Under each corner of a small drone's plastic body is a flat facet that slopes inward at about 32° to the horizontal. It gets scuffed when the body is set down without its legs or slid into its case. Please design a guard for it.

Measure down the slope from the facet's upper edge. The facet is 31 mm long, and at least 47 mm wide over its upper 20 mm. The shell has two pilot holes of 1.8 mm, square to the facet, 9.5 mm down and 13 mm either side of the middle. They take 2.2 mm tapping screws with 4.2 mm heads, 6.5 mm long, and are 5.8 mm deep, where they break out close under the drone's frame.

There is no working load, only knocks, grit and rain. The guard is in plain view, and every gram counts in flight. We need 1,200 a year.

The facet is flat, so the guard can be a flat plate. I cut it by laser from 1 mm aluminium 5052, which takes scuffs that would mark the plastic and needs no tool. It is tumbled to take off the burrs, then anodised red against weather and wear.

It is 17 mm long and widens from 32 mm at the top to 44 mm at the foot, inside the 47 mm available. The corners have a radius of 1.5 mm, so they don't catch on a case lining.

The two holes are 2.5 mm, which clears the 2.2 mm screws, and lie 7 mm from the top edge and 26 mm apart. The nearest edge is almost 4 mm from a hole's rim. With 1 mm of plate under its head, a 6.5 mm screw reaches 5.5 mm into the 5.8 mm pilot, so it stops short of the frame.

The part in build123d (millimetres):

```python
"""Corner guard.

x runs down the slope from the guard's top edge, which lies 2.5 mm below the facet's upper edge; z = 0 lies on the facet.
"""

import math
from build123d import *

CLEAR_22 = 2.5
GUARD_T, GUARD_L, GUARD_TOP, GUARD_FOOT = 1, 17, 32, 44
GUARD_SCREWS = [(7, 13), (7, -13)]
SUB = Mode.SUBTRACT


def slope(degrees):
    return math.tan(math.radians(degrees))


def inset(points, by):
    """A polygon with every side moved inward."""
    sides = list(zip(points, points[1:] + points[:1]))
    way = math.copysign(1, sum(a[0] * b[1] - b[0] * a[1] for a, b in sides))
    normals = [Vector(a[1] - b[1], b[0] - a[0]).normalized() * way for a, b in sides]
    moves = [(m + n) * (by / (1 + m.dot(n))) for m, n in zip(normals[-1:] + normals[:-1], normals)]
    return [(p[0] + m.X, p[1] + m.Y) for p, m in zip(points, moves)]


def prism(points, h0, h1, draft=0, radius=0, plane=Plane.XY, mode=Mode.ADD):
    """An outline at height h0, extruded to h1; it narrows by draft, and radius rounds its corners."""
    with BuildPart() as body:
        for h, lean in ((h0, 0), (h1, abs(h1 - h0) * slope(draft)))[:2 if draft else 1]:
            with BuildSketch(plane.offset(h)) as outline:
                with BuildLine():
                    Polyline(*inset(list(points), lean), close=True)
                make_face()
                if radius:
                    fillet(outline.vertices(), radius - lean)
        if draft:
            loft(ruled=True)
        else:
            extrude(amount=h1 - h0, dir=plane.z_dir)
    add(body.part, mode=mode)


def post(at, d, h0, h1, draft=0, plane=Plane.XY, mode=Mode.ADD):
    """A round boss or hole, d across at height h0, that narrows by draft toward h1."""
    foot = Plane(plane.from_local_coords((*at, h0)), z_dir=plane.z_dir * math.copysign(1, h1 - h0))
    length = abs(h1 - h0)
    add(Solid.make_cone(d / 2, d / 2 - length * slope(draft), length, foot) if draft else Solid.make_cylinder(d / 2, length, foot), mode=mode)


def corner_guard_outline():
    return [(0, -GUARD_TOP / 2), (GUARD_L, -GUARD_FOOT / 2), (GUARD_L, GUARD_FOOT / 2), (0, GUARD_TOP / 2)]


with BuildPart() as guard:
    prism(corner_guard_outline(), 0, GUARD_T, radius=1.5)
    for at in GUARD_SCREWS:
        post(at, CLEAR_22, 0, GUARD_T, mode=SUB)

result = guard.part
```
